Two floor sensors hang under a robot's steel deck, whose underside is 100 mm above the floor. One reads a magnetic strip, the other reads coded cards. I'd like one bracket design for both, 300 a year.

Datum: the line through two M5 deck screws, 50 mm apart, at the deck's underside. The sensor's mounting face is upright, 18 mm in front of that line, and faces away from it. Both sensors have two M4 threads 50 mm apart, to sit 64 mm below the deck. Their cases are 90 wide and 22 high; they stick out 22 and 60 mm and weigh up to 110 g. Nothing near the strip sensor may distort the magnetic field. The floor gets mopped.

The field rules out steel, so this is aluminium 5052-H32. A plain angle does the job: laser cut from 3 mm sheet, bent once and tumbled, with no coating needed above a damp floor.

It is 80 mm wide, which takes the screws 50 apart with 15 mm beside each. The foot lies flat under the deck. The flange hangs down so that its outer face is 18 mm from the deck screws, and it ends 10 mm below the sensor's screws, just above the bottom of the case. The longer sensor weighs only 110 g, so 3 mm is stiff enough without ribs.

The deck holes are 5.5 mm and the sensor holes 4.5. As both sensors share one screw pattern, the second bracket is the same piece turned round.

The model, in build123d:

```python
"""Sensor bracket. Aluminium, so that it leaves the tape's field alone; its flange looks toward +y, and its top is at z = SHEET.
The datum, the line through the deck screws, is on that top at y = SENSOR_FOOT_Y, not at the origin."""

from build123d import *

SHEET = 3
CLEAR = {3: 3.4, 4: 4.5, 5: 5.5, 6: 6.6, 8: 9, 12: 13.5}  # clearance holes, ISO 273 medium
DECK_Z = 100
SENSOR_Y, SENSOR_Z, SENSOR_SCREW_X, SENSOR_FOOT_Y, SENSOR_BRACKET_W = 231, 36, 25, 213, 80
BACK = (0, 1, 0)


def rod(d, start, way, length):
    return Solid.make_cylinder(d / 2, length, Plane(start, z_dir=way))


def fold(t, width, reach, sign=1, radius=None):
    """A square bend and its flange, on the edge x = 0 of a sheet from z = 0 to t: up (1) to z = reach, or down (-1) to z = -reach."""
    r = radius or t
    middle = t / 2 + sign * (r + t / 2)
    with BuildPart() as bend:
        with BuildSketch(Plane.XZ):
            with Locations((0, middle)):
                Circle(r + t)
                Circle(r, mode=Mode.SUBTRACT)
                Rectangle(r + t, r + t, align=(Align.MIN, Align.MAX if sign > 0 else Align.MIN), mode=Mode.INTERSECT)
            with Locations((r + t / 2, (middle + sign * reach) / 2)):
                Rectangle(t, reach - sign * middle)
        extrude(amount=width / 2, both=True)
    return bend.part


def bores(d, holes, depth=12):
    return [rod(d, Vector(point) + Vector(way) * 3, -Vector(way), depth) for point, way in holes]


def drilled(*groups):
    """Circles for a sketch, from (diameter, places) pairs."""
    return [Pos(x, y) * Face(Wire.make_circle(d / 2)) for d, spots in groups for x, y in spots]


t, edge = SHEET, SENSOR_Y - 2 * SHEET
with BuildPart() as bracket:
    with BuildSketch():
        with Locations((0, edge)):
            Rectangle(SENSOR_BRACKET_W, 2 * (edge - SENSOR_FOOT_Y) - 2, align=(Align.CENTER, Align.MAX))
        add(drilled((CLEAR[5], [(s * SENSOR_SCREW_X, SENSOR_FOOT_Y) for s in (1, -1)])), mode=Mode.SUBTRACT)
    extrude(amount=t)
    add(Pos(0, edge) * Rot(0, 0, 90) * fold(t, SENSOR_BRACKET_W, DECK_Z - t - SENSOR_Z + 10, -1))
    add(bores(CLEAR[4], [((s * SENSOR_SCREW_X, SENSOR_Y, SENSOR_Z - DECK_Z + t), BACK) for s in (1, -1)]), mode=Mode.SUBTRACT)

result = bracket.part
```
